Rear panel of the hood over a robot's trowel drive. The panel leans forward by 19.5 degrees from upright.

Datum: on the centreline, where the plane of the panel's outer face meets the level of the hood sides' lower edge; heights run up the slope. The panel itself starts higher, above the tub's rim.
- Hood sides: 1.5 mm aluminium, inner faces 327 apart, to be joined to this panel.
- The rim of the tub below ends at 7.
- Roof, outer surface: 248 at the sides, rising to 336 over the middle 186; 2 mm thick, removable.
- A bracket with a 60 g obstacle sensor is screwed on from outside: two M4, 24 apart, at 171.
- The sensor's lead passes at 135 through a grommet for a 10 mm hole.

The hood comes off in one piece for service, so it must be light. Splash water and slurry. 100 a year.

The panel closes the hood and carries one small sensor, so 1.5 mm 5052 sheet does the job and matches the sides for spot welding.

The face is 327 wide and fits between the sides. Its edges follow the roof: 235 high at the sides, 323 over the middle 184. It starts 2 above the tub's rim and stops just under the roof, so neither rests on it.

A 20 mm flange is folded forward along each side and gives the spot welds a flat lap. The flanges stop 10 short of the lower edge and 8 short of the eaves, clear of the corners.

The sheet is too thin for an M4 thread. Two 5.4 holes take pressed-in nuts, so the sensor's bracket can be undone from outside with the hood closed. The 10 mm hole takes the grommet. One laser-cut blank and two folds make the part.

The part in CadQuery (millimetres):

```python
"""Head back.

The origin is on the floor under the axis that the robot's arm swings about, with x forward and z upright.
The brief's datum lies at x = -1270, y = 0, z = 308.
"""

from math import cos, radians
import cadquery as cq

SIDES = (-1, 1)  # right, left
CLINCH = {3: (4.2, 6.3, 1.5), 4: (5.4, 7.9, 2), 5: (6.4, 8.7, 2), 6: (8.7, 11, 4)}  # shank, body and height of self-clinching nuts
SKIN = 1.5  # hoods
HEAD_X, HEAD_Y, HEAD_ROOF_Y, HEAD_EAVES, HEAD_TOP = (-1270, -678), 165, 93, 542, 625
HEAD_RAKE, HEAD_RAKE_Z = 19.5, 308  # the back's lean from upright, and the height of the brief's datum
TUB_Z = (160, 315)
HOOD_Y = HEAD_Y - SKIN  # inner faces of the hood's sides
SHELF_Z = 453
SHELF_SCREW = (17, 12)
FLANGE = 20
BEND = 2 * SKIN  # outside radius of the folds


def up(z):
    """Distance along the head's sloping back, from the datum to a height."""
    return (z - HEAD_RAKE_Z) / cos(radians(HEAD_RAKE))


# (y, distance up the back)
SHELF_SCREWS = [(s * SHELF_SCREW[1], up(SHELF_Z) + SHELF_SCREW[0]) for s in SIDES]
SENSOR_CABLE = (0, up(SHELF_Z - 18))


def make_head_back():
    low, eaves, top, inset = up(TUB_Z[1] + 2), up(HEAD_EAVES - 3.5), up(HEAD_TOP - 3.5), HOOD_Y - HEAD_ROOF_Y
    side, roof = HOOD_Y - BEND, HOOD_Y - inset - 1
    shoulder = eaves + (top - eaves) * BEND / (inset + 1)

    # Drawn upright, with the outer face on x = 0 and the datum at the origin
    face = (
        cq.Workplane("YZ")
        .polyline([(-side, low), (side, low), (side, shoulder), (roof, top), (-roof, top), (-side, shoulder)])
        .close()
        .extrude(SKIN)
    )
    flanges = (
        cq.Workplane("XY", origin=(0, 0, low + 10))
        .moveTo(FLANGE, HOOD_Y)
        .lineTo(BEND, HOOD_Y)
        .radiusArc((0, side), -BEND)
        .lineTo(0, -side)
        .radiusArc((BEND, -HOOD_Y), -BEND)
        .lineTo(FLANGE, -HOOD_Y)
        .lineTo(FLANGE, SKIN - HOOD_Y)
        .lineTo(BEND, SKIN - HOOD_Y)
        .radiusArc((SKIN, -side), BEND - SKIN)
        .lineTo(SKIN, side)
        .radiusArc((BEND, HOOD_Y - SKIN), BEND - SKIN)
        .lineTo(FLANGE, HOOD_Y - SKIN)
        .close()
        .extrude(eaves - 8 - (low + 10))
    )
    screws = cq.Workplane("YZ").pushPoints(SHELF_SCREWS).circle(CLINCH[4][0] / 2).extrude(SKIN)
    cable = cq.Workplane("YZ").pushPoints([SENSOR_CABLE]).circle(10 / 2).extrude(SKIN)

    back = face.union(flanges).cut(screws).cut(cable)
    return back.rotate((0, 0, 0), (0, 1, 0), HEAD_RAKE).translate((HEAD_X[0], 0, HEAD_RAKE_Z))


result = make_head_back()
```
